Please design the ring that pulls a solvent cap down onto its bottle by hand. Heights are from its lower face.

The neck is GL45 to DIN 168, 44.3 to 45.0 mm over a 4 mm pitch thread, with its rim at 17.4 when closed. Inside the ring stands a PTFE core that must not turn with it: a 42 mm flange with its top at 23.9, a 35.5 mm shaft above, and a bead 36.4 mm across, of 1 mm radius, centred at 30.2. The ring is pushed over the bead once, then turns freely with 0.2 to 0.6 mm of end play. Handles above hang down to 32 mm.

It also carries a changeable label, 0.5 mm thick, 20.8 high, curved to a 25.6 mm inside radius over 39°.

Closing puts about 350 N on the flange, and the hand may turn with up to 2.5 N m. It must be V-0 and survive steam at 121 °C. We need 5,000 a year.

A steady 350 N and repeated steam would make polypropylene creep, so the ring is glass-filled PPS, which is V-0 as well. At 5,000 a year it is injection moulded on an unscrewing core. For that the thread runs from 2.5 mm right up to the ceiling at 24 mm.

The ceiling presses on the flange. Above it the bore is 36 mm: 0.5 mm loose on the shaft and 0.4 mm smaller than the bead, which gives as the ring passes. With the top at 29.2 mm the end play is 0.5 mm.

At 28 mm radius, 2.5 N m is about 89 N of grip, so six recesses leave ribs for the fingers. They open upward to release from the mould and leave about 2.8 mm of wall over the thread's root. One is only 36° wide at its mouth, with a wider slot behind. Its two lips hold the label, which stands on the recess's foot at 6.2 mm.

The model, in FreeCAD:

```python
"""Screw ring."""

import FreeCAD as App
import Part
from FreeCAD import Vector
from math import atan2, cos, degrees, radians, sin, sqrt, tan

DRAFT = 0.6
SLOPE = tan(radians(DRAFT))
GL45_D = 45.3
RING_D, RING_H, RIB_H, RIM_H = 56, 29.2, 28.1, 27.7
RING_BORE = 36
RIB_EDGE = 0.5
CEILING, MOUTH_D, MOUTH_H = 24, 48.6, 2.5
RECESS_R, RECESS_ARC, LIP_ARC = 25.6, 43, 36
LONG_FOOT, SHORT_FOOT, RAMP_H, RECESS_BLEND = 6.2, 20, 3.6, 1.2

ORIGIN, AXIS = Vector(0, 0, 0), Vector(0, 0, 1)


def polar(r, angle):
    return r * cos(radians(angle)), r * sin(radians(angle))


def wedge(tip, reach, angle):
    """A wedge along X from its tip, with two drafted sides at the angle to X that close in from above the ring."""
    top, half = RING_H + 1, abs(reach) * tan(radians(angle))
    corners = [Vector(tip, 0, top), Vector(tip + reach, -half, top), Vector(tip + reach, half, top)]
    shift = SLOPE * top / sin(radians(angle))
    face = Part.Face(Part.makePolygon(corners + corners[:1]))
    return face.extrude(Vector(shift if reach > 0 else -shift, 0, -top))


def recess(section, sides):
    """A grip recess about +X: its section, between two drafted sides."""
    # drawn on -X, which keeps the seam out of the recess
    points = [Vector(-r, 0, z) for r, z in section]
    turned = Part.Face(Part.makePolygon(points + points[:1])).revolve(ORIGIN, AXIS, 360)
    return turned.common(sides).Solids[0]


def ring_section(foot):
    """The ring's sunken top and the floor of a recess, down to its foot."""
    floor, inner = RECESS_R - SLOPE * (RIM_H - LONG_FOOT), RING_BORE / 2 + 0.6
    return [(RING_D / 2 + 0.8, RING_H + 1), (inner, RING_H + 1), (inner, RING_H - 0.1),
            (floor - 0.4, RIM_H + 0.1), (floor, RIM_H - 0.3),
            (RECESS_R - SLOPE * (foot - LONG_FOOT), foot)]


def ring_grip(foot, arc):
    """A grip with blended corners and a ramp at its foot."""
    rim, top = RING_D / 2 + 0.8, RING_H + 1
    floor = ring_section(foot)[-1]
    grip = recess([(rim, top), (floor[0] - SLOPE * (top - foot), top), floor, (rim, foot - RAMP_H * 4 / 3)],
                  wedge(0, RING_D, arc / 2))
    corners = [e for e in grip.Edges
               if abs(e.Vertexes[0].Z - e.Vertexes[-1].Z) > RAMP_H
               and e.CenterOfMass.x < (rim - 1) * cos(radians(arc / 2))]
    return grip.makeFillet(RECESS_BLEND, corners)


def ring_recess(foot, arc):
    """A grip under a sunken field of the top."""
    *field, edge, floor = ring_section(foot)
    sunken = recess([*field, edge, (RING_D / 2 + 0.8, edge[1])], wedge(0, RING_D, arc / 2))
    return ring_grip(foot, arc).fuse(sunken).removeSplitter()


def label_slot():
    """The dovetail behind the two lips that hold the label."""
    x1, y1 = polar(RECESS_R, RECESS_ARC / 2)
    x2, y2 = polar(RECESS_R + 1.5, LIP_ARC / 2 - 1)
    lean = atan2(y1 - y2, x2 - x1)
    sides = wedge(0, RING_D, RECESS_ARC / 2).common(wedge(x2 + y2 / tan(lean), -RING_D, degrees(lean)))
    return recess([*ring_section(LONG_FOOT), (RING_D / 2 + 0.8, LONG_FOOT)], sides)


# the section, with a 0.6 fillet between the ceiling and the thread's bore
blend = 0.6
outline = [(GL45_D / 2, CEILING - blend), (GL45_D / 2, MOUTH_H),
           (MOUTH_D / 2, 0), (RING_D / 2, 0), (RING_D / 2 - SLOPE * RIB_H, RIB_H), (RING_BORE / 2 + 0.4, RING_H),
           (RING_BORE / 2, RING_H), (RING_BORE / 2 + 0.05, CEILING + 1), (RING_BORE / 2 + 0.6, CEILING),
           (GL45_D / 2 - blend, CEILING)]
points = [Vector(r, 0, z) for r, z in outline]
middle = Vector(GL45_D / 2 - blend + blend / sqrt(2), 0, CEILING - blend + blend / sqrt(2))
corner = Part.Arc(points[-1], middle, points[0]).toShape()
section = Part.Face(Part.Wire(Part.makePolygon(points).Edges + [corner]))
ring = section.revolve(ORIGIN, AXIS, 360)

short_recess = ring_recess(SHORT_FOOT, RECESS_ARC)
for a in (120, 300):
    ring = ring.cut(short_recess.rotated(ORIGIN, AXIS, a))
long_recess = ring_recess(LONG_FOOT, RECESS_ARC)
for a in (60, 180, 240):
    ring = ring.cut(long_recess.rotated(ORIGIN, AXIS, a))

# the label slot also sinks the top above the lips' grip
ring = ring.cut(ring_grip(LONG_FOOT, LIP_ARC))
ring = ring.cut(label_slot())

# all edges of the skin but the bottom one and the seam on +X
skin = max([f for f in ring.Faces if isinstance(f.Surface, Part.Cone)], key=lambda f: f.Area)
rib_edges = [e for e in skin.Edges
             if e.CenterOfMass.z > 1 and (abs(e.CenterOfMass.y) > 0.1 or e.CenterOfMass.x < 0)]
result = ring.makeFillet(RIB_EDGE, rib_edges)
Part.show(result)
```
